Two of these close the open end of a small water cylinder on a teaching arm and guide its rod, a 4.5 mm square bar whose outer end is too wide to pass through any hole that fits the bar. From the mouth plane and the axis, the barrel is 11.8 mm across and has two opposite ears, each 4.6 mm wide, 1.5 mm thick and 1.9 mm high, with their front faces 0.7 mm behind the mouth. At the end of the stroke a disc on the rod pushes outward on the pair with up to 57 N; pupils must be able to close and open the pair by hand to change a seal, and the arm has two such cylinders, which makes 200,000 pieces a year.

Since the rod's end will not pass, the collar must close from the sides. I make it as two identical halves, so one ABS mould serves both. Together they leave a 4.8 mm square opening, 0.3 mm over the rod.

The end thrust goes into the barrel's ears and not into the snaps. Each half has a 4.9 × 1.7 mm window over one ear. About 1.4 mm of wall bears on 4.6 mm of ear, so half of 57 N gives 4.4 MPa. A side core forms the window. Behind it the skirt runs on to 5 mm from the mouth.

The snaps only keep the halves together. Each half has a hook on one side and a ledge on the other. The hook's leaf is 1.05 mm thick and about 5 mm long, and gives 0.5 mm as it passes, a strain near 3%, which suits a joint that is opened now and then. A lip over the hook keeps the halves level.

The model, in CadQuery:

```python
"""Slave collar."""

from math import radians, tan
import cadquery as cq

WALL = 1.6
DRAFT = 1.0
PLAY = 0.3  # across a running fit
SLIM = (9.4, 11.8)
TAB_WIDTH = 4.6
TAB_THICK = 1.5
TAB_BACK = 2.2
COLLAR_SKIRT, COLLAR_PLATE, COLLAR_GAP = 5.0, 1.7, 0.1
LIFT_ROD = 4.5


def drafted(d, z0, z1):
    """A round of diameter d at z0, rising to z1 and narrowing by the draft."""
    high = z1 - z0
    cone = cq.Solid.makeCone(d / 2, d / 2 - high * tan(radians(DRAFT)), high, cq.Vector(0, 0, z0))
    return cq.Workplane(obj=cone)


def block(x0, x1, y0, y1, z0, z1):
    return cq.Workplane(origin=(x0, y0, z0)).box(x1 - x0, y1 - y0, z1 - z0, centered=False)


def pad(profile, z0, z1):
    return cq.Workplane(origin=(0, 0, z0)).polyline(profile).close().extrude(z1 - z0)


def collar_half(size, high, wide):
    """Half a collar, its mouth plane at z = 0: a window takes the barrel's ear, and its hook catches the other half's ledge."""
    r = size[1] / 2 + WALL
    hook = [(r - 1.7, 4), (r - 0.8, 2.8), (r + 0.8, 2.8), (r + 0.8, -2.3), (r, -2.3), (r, -2.7), (r + 0.8, -4), (r + 1.85, -4), (r + 1.85, 3), (r + 0.8, 4)]
    ledge = [(0.6 - r, 0.02), (-r - 0.1, 0.02), (-r - 0.5, 1.2), (-r - 0.5, 2.25), (0.9 - r, 2.25)]
    lip = [(1 - r, 0.02), (-r - 1.85, 0.02), (-r - 1.85, 3), (-r - 0.8, 4), (2.1 - r, 4)]
    return (
        drafted(2 * r + 0.1, -COLLAR_SKIRT, COLLAR_PLATE)
        .faces(">Z").edges().chamfer(0.5)
        .cut(drafted(size[1] + PLAY + 0.1, -COLLAR_SKIRT, COLLAR_GAP))
        .cut(block(-(wide + PLAY) / 2, (wide + PLAY) / 2, -1, (high + PLAY) / 2, -COLLAR_SKIRT, COLLAR_PLATE))
        .cut(block(-r - 1, r + 1, -r - 1, 0.02, -COLLAR_SKIRT, COLLAR_PLATE))
        .cut(block(-TAB_WIDTH / 2 - 0.15, TAB_WIDTH / 2 + 0.15, size[1] / 2 - 1, r + 1, -TAB_BACK - 0.05, TAB_THICK - TAB_BACK + 0.15))
        .union(pad(hook, -2.6, 0.35))
        .union(pad(ledge, -2.6, 0.5))
        .union(pad(lip, 0.45, COLLAR_PLATE))  # a lip over the other hook keeps the halves level
    )


result = collar_half(SLIM, LIFT_ROD, LIFT_ROD)
```
